The tractor's front guard slides on from the front and needs two supports on the cast bumper, one each side of the tow jaw. This is that support; 300 a year.

The bumper's face is flat and upright here, with two M12 threads above each other, 475 and 524 above the ground. The guard's foot plate must rest at 601. Two plates hang from it, 29 mm apart, and pass down on both sides of the support to about 515, so the support also keeps the guard from shifting sideways. They reach from 4 to 51 mm in front of the bumper's face.

The guard with its ballast weighs about 190 kg. With shocks of 3 g that is roughly 3 kN down on each support. Mud and road salt.

This is a block, not a plate: it needs a top to stand on and two true sides. I mill it from mild steel flat bar, drill it and zinc it.

It is 28 wide, which leaves 0.5 mm to each hanging plate. The top is at 601 and 35 mm deep, so 3 kN presses on it with about 3 MPa. In front of that a 14 mm bevel leads the foot plate up as the guard slides on.

Two 13.5 holes take the M12 bolts into the bumper. Pulled tight, they hold 3 kN by friction alone.

The upper part is 49 deep. Below 505 it steps back to 20, so the upper bolt is 65 long and the lower one 35. The lower head has its own flat seat, clear of the 8 mm radius in the step.

The model, in FreeCAD:

```python
"""Bumper lug, drawn on its side: x runs to the rear, with the bumper's face at -915; y is the height above the ground, and z runs across the width."""

import FreeCAD as App
import Part
from FreeCAD import Vector
import math

CLEAR = {3: 3.4, 4: 4.5, 5: 5.5, 6: 6.6, 8: 9, 10: 11, 12: 13.5, 16: 17.5, 20: 22}
BUMPER_FRONT = -915
LUG_W = 28
FOOT_Z = 601
X = Vector(1, 0, 0)


def rounded(*corners):
    """A face through corners (x, y) or (x, y, radius)."""
    points, ends = [Vector(c[0], c[1], 0) for c in corners], []
    for k, corner in enumerate(corners):
        here, r = points[k], corner[2] if len(corner) > 2 else 0
        a, b = (points[k - 1] - here).normalize(), (points[(k + 1) % len(points)] - here).normalize()
        half = a.getAngle(b) / 2
        back = r / math.tan(half)
        ends.append((here + a * back, here + (a + b).normalize() * (r / math.sin(half) - r) if r else None, here + b * back))
    edges = []
    for a, b in zip(ends, ends[1:] + ends[:1]):
        if a[1] is not None:
            edges.append(Part.Arc(*a).toShape())
        if (a[2] - b[0]).Length > 1e-6:
            edges.append(Part.LineSegment(a[2], b[0]).toShape())
    return Part.Face(Part.Wire(edges))


def bore(shape, d, depth, way, *spots):
    """Plain holes from spots on a face that looks along way."""
    for at in spots:
        shape = shape.cut(Part.makeCylinder(d / 2, depth + 1, at + way, way * -1))
    return shape


LUG_SEATS = [(-964, 524), (-935, 475)]  # where each bolt's head bears (x, y)
LUG = [(BUMPER_FRONT, 455), (BUMPER_FRONT, FOOT_Z), (-950, FOOT_Z), (LUG_SEATS[0][0], FOOT_Z - 14), (LUG_SEATS[0][0], 505, 4), (LUG_SEATS[1][0], 505, 8), (LUG_SEATS[1][0], 455, 4)]

lug = rounded(*LUG).extrude(Vector(0, 0, LUG_W))
lug = bore(lug, CLEAR[12], 50, X, *[Vector(BUMPER_FRONT, z, LUG_W / 2) for _, z in LUG_SEATS])

result = lug
Part.show(result)
```
